Four posts hold the load deck of a picking robot above its base. A safety scanner looks out between them, so each one costs it some view.
- Lower seat: a 2.5 mm steel cross member. Upper seat: the underside of an 8 mm aluminium deck, 78 mm higher.
- Both have 9 mm clearance holes for M8 screws.
- The scanner's axis is 210 mm from the front pair and 352 mm from the rear pair.
- Load on one post: up to 400 N down and 50 N sideways.
- The posts are visible in a dark gap and should not reflect.
- Quantity: 600 a year.

A plain round bar does this job: aluminium 6061-T6, 20 mm in diameter and 78 mm long, faced and tapped on the lathe and anodised black.

Each end has an M8 thread 20 mm deep. The drilled holes end well short of each other, so the middle stays solid. Sideways, 50 N on the full length gives 3.9 N m; at the threaded end that is about 5 MPa. Strength alone would allow a thinner post. The 20 mm diameter gives a bearing ring of 220 mm² round the 9 mm holes, which keeps the deck from rocking on its seats.

The price is shadow: 5.5 degrees for each front post and 3.3 for each rear one. A 0.5 mm chamfer breaks the end edges.

The model, in CadQuery:

```python
"""Deck post."""

import cadquery as cq

COVER_Z = 339
POST_Z = COVER_Z - 25
POST_D = 20
DECK_Z = 392


def tapped_hole(d, core, thread, deep):
    """The section of a blind tapped hole that goes down from z = 0."""
    return [(0, 0), (d / 2, 0), (d / 2, -thread), (core / 2, -thread), (core / 2, -deep), (0, -deep - 0.3 * core)]


def turned(points):
    """A round piece, from (radius, z) corners."""
    return cq.Workplane("XZ").polyline(points).close().revolve(360, (0, 0, 0), (0, 1, 0))


POST_L = DECK_Z - POST_Z
POST_THREAD = 20
d = POST_D
length = POST_L
thread = 8
core = 6.8
deep = POST_THREAD

r, hole = d / 2, tapped_hole(thread, core, deep, deep + 4)[1:]

result = turned([(r - 0.5, 0), (r, 0.5), (r, length - 0.5), (r - 0.5, length), *[(x, length + z) for x, z in hole], *[(x, -z) for x, z in hole[::-1]]])
```
